- Function: passes torque from a brass wheel to a steel one inside a steering servo, turning on a fixed pin.
- Pin: hardened, 3 mm m6, greased. z 0 is the pinion's lower face; fixed faces limit it at z -0.15 and 8.25.
- The brass wheel's hub surrounds it from z 0 to 3.7 and is to be pressed on. Torque there is 0.6 N m at stall.
- Driven wheel: 45 teeth, module 0.5, 25 degrees, shift -0.25, tempered steel, 14 mm away, face from z 4.6 to 8.0. Tooth load is about 218 N at stall.
- 366 rpm, both directions, with shock from the car's wheels.
- 20,000 a year.

Eleven small teeth take every shock that the slower wheel spreads over 45, so this is 42CrMo4, hobbed and then hardened to 50 HRC. At 25 degrees, 11 teeth are close to undercut; a shift of +0.25 keeps the roots full.

The root circle is 4.5 mm and the bore 3.04 mm, which leaves 0.73 mm of steel under the teeth. The bore is ground after hardening, a little over its running size, because pressing on the wheel closes it at that end.

Over the lower 3.7 mm the teeth are shortened to 6 mm. They fit a matching hole in the brass hub, which drives them by their flanks. The full 6.75 mm teeth above form a shoulder for the hub. At 8.1 mm long, the pinion keeps 0.3 mm of end play.

CAD program (CadQuery, mm):

```python
"""Second pinion."""

import math
import cadquery as cq


class Gear:
    def __init__(self, module, teeth, shift, angle, thinning):
        self.module = module
        self.teeth = teeth
        self.shift = shift
        self.angle = angle
        self.thinning = thinning


THIN = 0.015
SECOND_PINION = Gear(0.5, 11, 0.25, 25, THIN)
TOOTH_CHAMFER = 0.15
PINION_BORE = 3.04  # ground over its running size, since the wheel's press fit closes it
DOME_H = 9.4
BELL_H = 5.7
SECOND_PINION_L = 8.1


def polar(radius, angle):
    return radius * math.cos(angle), radius * math.sin(angle)


def tip_d(gear):
    return gear.module * (gear.teeth + 2 + 2 * gear.shift)


def root_d(gear):
    return gear.module * (gear.teeth - 2.5 + 2 * gear.shift)


def stub_d(pinion):
    """A pinion's teeth are shortened to this diameter where they are pressed into the wheel."""
    return pinion.module * (pinion.teeth + 1)


def half_tooth(gear, radius):
    """Half the angle that an involute tooth takes up at that radius."""
    alpha = math.radians(gear.angle)
    pitch_r = gear.module * gear.teeth / 2
    thickness = gear.module * (math.pi / 2 + 2 * gear.shift * math.tan(alpha)) - gear.thinning
    at = math.acos(min(1, pitch_r * math.cos(alpha) / radius))
    return thickness / (2 * pitch_r) + math.tan(alpha) - alpha - math.tan(at) + at


def toothed(gear):
    """Plan of a spur gear with a tooth on +x. Its tips stand a little over the blank, which trims them."""
    root, tip = root_d(gear) / 2, tip_d(gear) / 2 + 0.02
    base = gear.module * gear.teeth / 2 * math.cos(math.radians(gear.angle))
    middle = base + 0.4 * (tip - base)
    foot, waist, crest = (half_tooth(gear, r) for r in (base, middle, tip))
    step = 2 * math.pi / gear.teeth
    plan = cq.Workplane("XY").moveTo(*polar(root, -foot))
    for k in range(gear.teeth):
        a = k * step
        plan = (
            plan.lineTo(*polar(base, a - foot))
            .threePointArc(polar(middle, a - waist), polar(tip, a - crest))
            .lineTo(*polar(tip, a + crest))
            .threePointArc(polar(middle, a + waist), polar(base, a + foot))
            .lineTo(*polar(root, a + foot))
            .threePointArc(polar(root, a + step / 2), polar(root, a + step - foot))
        )
    return plan.close()


def pinion_outside(pinion, length, stub_l):
    stub, tip, c = stub_d(pinion) / 2, tip_d(pinion) / 2, TOOTH_CHAMFER
    return [(stub - c, 0), (stub, c), (stub, stub_l), (tip, stub_l), (tip, length - c), (tip - c, length)]


def bored(diameter, length):
    """(radius, z) points of a through bore with broken edges, from the top down."""
    r, c = diameter / 2, TOOTH_CHAMFER
    return [(r + c, length), (r, length - c), (r, c), (r + c, 0)]


pinion = SECOND_PINION
length = SECOND_PINION_L
stub_l = DOME_H - BELL_H

blank = (
    cq.Workplane("XZ")
    .polyline(pinion_outside(pinion, length, stub_l) + bored(PINION_BORE, length))
    .close()
    .revolve(360, (0, 0, 0), (0, 1, 0))
)

result = toothed(pinion).extrude(length).intersect(blank)
```
